- One of four rests that carry a 300 mm wafer (±0.2, 128 g) by its rim alone.
- Datum: the wafer's axis, and the ceiling of the finger's pocket as height 0 (mm).
- Pocket: 8.1 wide, open below, radius 160 to 174. Two M2 screws come down through its ceiling at radii 165.5 and 170.5, and must end in the finger.
- The wafer's underside lies at −4.5. It may be 2 off centre and must not slide.
- Chuck arms turn over the finger out to radius 154.5, with their underside at −1.2. When lifting, the finger passes arms 7 wide that stand 4° aside.
- Wafers come in through a lane 306 wide, square to a beam that lies 17.7° from the finger. Nothing above the wafer's seat but a low guard may enter it.
- Worst load: two fingers carry the wafer, 0.63 N each.
- Charge must drain; no particles.
- 1200 a year.

A soft contact that drains charge points to static-dissipative acetal. At 1200 a year it is milled from sheet, without a mould.

- The seat slopes about 3°, so only the rim touches. The tangent, 0.05, is too small for the wafer to slide.
- The seat runs from radius 140 to 152.4: half a wafer, 2 off centre, and 0.4 for tolerance and play. A lip 1.2 higher guards beyond it, and still lies 2 under the chuck's arms.
- The full height of 7 begins only past radius 162, where the 8 wide finger leaves the lane.
- At 8 wide it passes the arms with about 2 to spare.
- At the root, 3.8 thick, 0.63 N × 14 mm, with the wafer 2 off centre, gives 0.5 MPa.
- The two holes are tapped M2 right through, so the screws need no nuts.
- The tip's corners are rounded 3.

The model, in OpenSCAD:

```openscad
// Lower finger.

$fn = 96;

WAFER = 300;
HEAD_OUT = 174;
THROAT = WAFER + 6;
FINGER_AT = 17.7;
FINGER_TIP = 140;
FINGER_W = 8;
FINGER_T = 7;
FINGER_SCREWS = [165.5, 170.5];
OFF_CENTRE = 2;
SEAT_PLAY = 0.4;  // takes the wafer's tolerance and the play of the screws
LIP = 1.2;        // only guards
SEAT_R = WAFER / 2 + OFF_CENTRE + SEAT_PLAY;
FINGER_ROOT = ceil(THROAT / 2 / cos(FINGER_AT) + FINGER_W / 2 * tan(FINGER_AT));
FINGER_PROFILE = [
    [FINGER_TIP, 2],
    [SEAT_R, 2.6],
    [SEAT_R + LIP, 3.8],
    [FINGER_ROOT, 3.8],
    [FINGER_ROOT + 0.5, FINGER_T],
    [HEAD_OUT - 0.2, FINGER_T]
];
TIP_R = 3;
eps = 0.01;


module bore(d, depth) {
    translate([0, 0, -depth - eps])
        cylinder(d = d, h = depth + 2 * eps);
}


// A wafer support along x from its top line; its underside lies on z = 0.
module support(profile, width) {
    rotate([90, 0, 0])
        linear_extrude(width, center = true)
            polygon(concat(
                [[profile[0][0], 0]],
                profile,
                [[profile[len(profile) - 1][0], 0]]
            ));
}


// Plan view of the finger, rounded at the tip and running out past the root end.
module outline() {
    hull() {
        for (side = [-1, 1])
            translate([FINGER_TIP + TIP_R, side * (FINGER_W / 2 - TIP_R)])
                circle(TIP_R);
        translate([HEAD_OUT, -FINGER_W / 2])
            square([1, FINGER_W]);
    }
}


module finger() {
    intersection() {
        support(FINGER_PROFILE, FINGER_W + 2 * eps);
        translate([0, 0, -eps])
            linear_extrude(FINGER_T + 2 * eps)
                outline();
    }
}


difference() {
    finger();
    for (x = FINGER_SCREWS)
        translate([x, 0, FINGER_T])
            bore(2, FINGER_T);  // tapped through
}
```
